At each corner of a drone's frame, a carbon tube of 40 mm diameter must be held level between two plates that are 57.15 mm apart, with its axis midway between them. From the middle of the holder, both plates have 4.5 mm holes at ±17 mm along the tube and ±24 mm across it, and the tube has a 4.1 mm hole in its top and another in its underside, 8 mm along from the middle, which fix its angle and depth. A rotor pulls up with as much as 255 N at 564 mm from the middle, outdoors and with constant vibration; the maker needs 1,200 holders a year.

The rotor's pull makes 255 N x 0.564 m = 144 N m. The plates take it as a couple about 59 mm apart, so each sees 2.4 kN, or roughly 610 N at each of its four screws.

The section is the same all along the tube, so I extrude it in aluminium 6063-T6 and saw off 48 mm. A collar sits between two posts that are 9 mm wide and as tall as the gap, so the plates clamp on solid metal. The posts stand over the plates' holes and are tapped M4, 12 mm deep, from both ends.

The profile is hollow with stock left in the bore, which is then cut to 40.1 mm for a glued fit and eased by 0.8 mm at both mouths. Flats on the top and bottom of the collar give the rivets a square seat, and one drilling of 4.1 mm goes through both.

The part in FreeCAD (millimetres):

```python
"""Stub clamp."""

import math
import FreeCAD as App
import Part
from FreeCAD import Vector


def tan(degrees):
    return math.tan(math.radians(degrees))


M4_CORE, M4_TAPPED, M4_DRILLED = 3.3, 12, 15
BOX_H = 57.15
TUBE_D = 40
TUBE_SEAT_D = TUBE_D + 0.1
CLAMP_L = 48
CLAMP_W = 57
CLAMP_WALL = 4
CLAMP_POST = 9
CLAMP_RIVET = 8
CLAMP_LEAD = 0.8
CLAMP_BOLTS = [(x, y) for x in (-17, 17) for y in (-24, 24)]
SHELL_R = 23
RIVET_HOLE = 4.1


def turned(profile):
    """A round piece along X, from the (radius, x) corners of its half section."""
    points = [Vector(x, radius, 0) for radius, x in profile]
    section = Part.Face(Part.makePolygon(points + points[:1]))
    return section.revolve(Vector(0, 0, 0), Vector(1, 0, 0), 360)


def bore(start, way, d, length, point=False):
    """A hole, flat at its end or with the point of a 140 degree drill."""
    hole = Part.makeCylinder(d / 2, length, start, way)
    if point:
        hole = hole.fuse(Part.makeCone(d / 2, 0, d / 2 * tan(20), start + way * length, way))
    return hole


def tapped_m4(start, way):
    return bore(start, way, 4, M4_TAPPED).fuse(bore(start, way, M4_CORE, M4_DRILLED, True))


def clamp_body():
    """A collar between two posts that stand as high as the gap between the plates, with flats for the rivets and stock in its bore."""
    collar = Part.makeCylinder(TUBE_D / 2 + CLAMP_WALL, CLAMP_L, Vector(-CLAMP_L / 2, 0, 0), Vector(1, 0, 0))
    body = collar.common(Part.makeBox(CLAMP_L, CLAMP_W, 2 * SHELL_R, Vector(-CLAMP_L / 2, -CLAMP_W / 2, -SHELL_R)))
    posts = [
        Part.makeBox(CLAMP_L, CLAMP_POST, BOX_H, Vector(-CLAMP_L / 2, y, -BOX_H / 2))
        for y in (CLAMP_W / 2 - CLAMP_POST, -CLAMP_W / 2)
    ]
    body = body.fuse(posts).removeSplitter().Solids[0]

    # only the edges that run along X have their middle at x = 0
    def along(shape):
        return [e for e in shape.Edges if e.BoundBox.XLength > CLAMP_L - 0.1 and abs(e.CenterOfMass.x) < 0.01]

    body = body.makeFillet(2.5, [e for e in along(body) if 10 < abs(e.CenterOfMass.z) < 20])
    return body.makeFillet(0.5, [e for e in along(body) if abs(e.CenterOfMass.z) > BOX_H / 2 - 0.1])


r, end = TUBE_SEAT_D / 2, CLAMP_L / 2
part = clamp_body()
part = part.cut(turned([(0, -end), (r + CLAMP_LEAD, -end), (r, CLAMP_LEAD - end), (r, end - CLAMP_LEAD), (r + CLAMP_LEAD, end), (0, end)]))
part = part.cut(bore(Vector(CLAMP_RIVET, 0, -SHELL_R), Vector(0, 0, 1), RIVET_HOLE, 2 * SHELL_R))
for x, y in CLAMP_BOLTS:
    for s in (1, -1):
        part = part.cut(tapped_m4(Vector(x, y, s * BOX_H / 2), Vector(0, 0, -s)))

result = part.removeSplitter()
Part.show(result)
```
